On a therapy glove, the outer sides of the index and little finger knuckles would be bare without this cover; 120 are needed a year. Measured from the knuckle's joint axis, a knitted hood covers the back of the finger from 9 mm behind to 17 mm ahead and reaches down the side only to the height of the axis. The finger's knitted stall begins 17 mm ahead. The finger is 20 mm thick, the knuckle bends up to 72° many times a session, and the glove is washed. The flap is joined to hood and stall.

The gap lies beside a joint that bends through 72°, so the cover has to stretch with it. I use the elastic knit of a glove, 1 mm thick, laser-cut flat; it takes the finger's curve when it is sewn.

From the joint axis it reaches 10 mm down, half the finger's thickness, and 6 mm up, which gives a lap on the hood to sew through. It starts level with the hood's rear edge, 9 mm behind the axis, and ends 21 mm ahead, 4 mm past the start of the stall. The whole piece is 30 × 16 mm.

Its lower edge runs up toward the stall at the front, because the stall closes the finger's underside from there on. The free corners have radii of 9 and 12 mm, so that no point lifts or rubs the neighbouring skin. The outline can be turned over, so one pattern fits both sides of the hand.

CAD program (CadQuery, mm):

```python
"""Knuckle flap."""

import cadquery as cq

KNIT_T = 1
CROTCH = 17
HOOD_BACK = 9
KNIT_LAP = 4
STALL_CROWN = 6
FINGER_D = 22


def knuckle_flap():
    """Covers the outer knuckle from the side, and laps hood and stall: x along the finger, y toward its back."""
    r = FINGER_D / 2 - KNIT_T
    # a third number rounds that corner
    corners = [
        (-HOOD_BACK, STALL_CROWN, 6),
        (-HOOD_BACK, -r, 9),
        (CROTCH / 2, -r, 12),
        (CROTCH + KNIT_LAP, 0, 2),
        (CROTCH + KNIT_LAP, STALL_CROWN, 2),
    ]
    flap = cq.Workplane("XY").polyline([c[:2] for c in corners]).close().extrude(KNIT_T)
    for x, y, radius in corners:
        corner = cq.selectors.NearestToPointSelector((x, y, KNIT_T / 2))
        flap = flap.edges("|Z").edges(corner).fillet(radius)
    return flap


result = knuckle_flap()
```
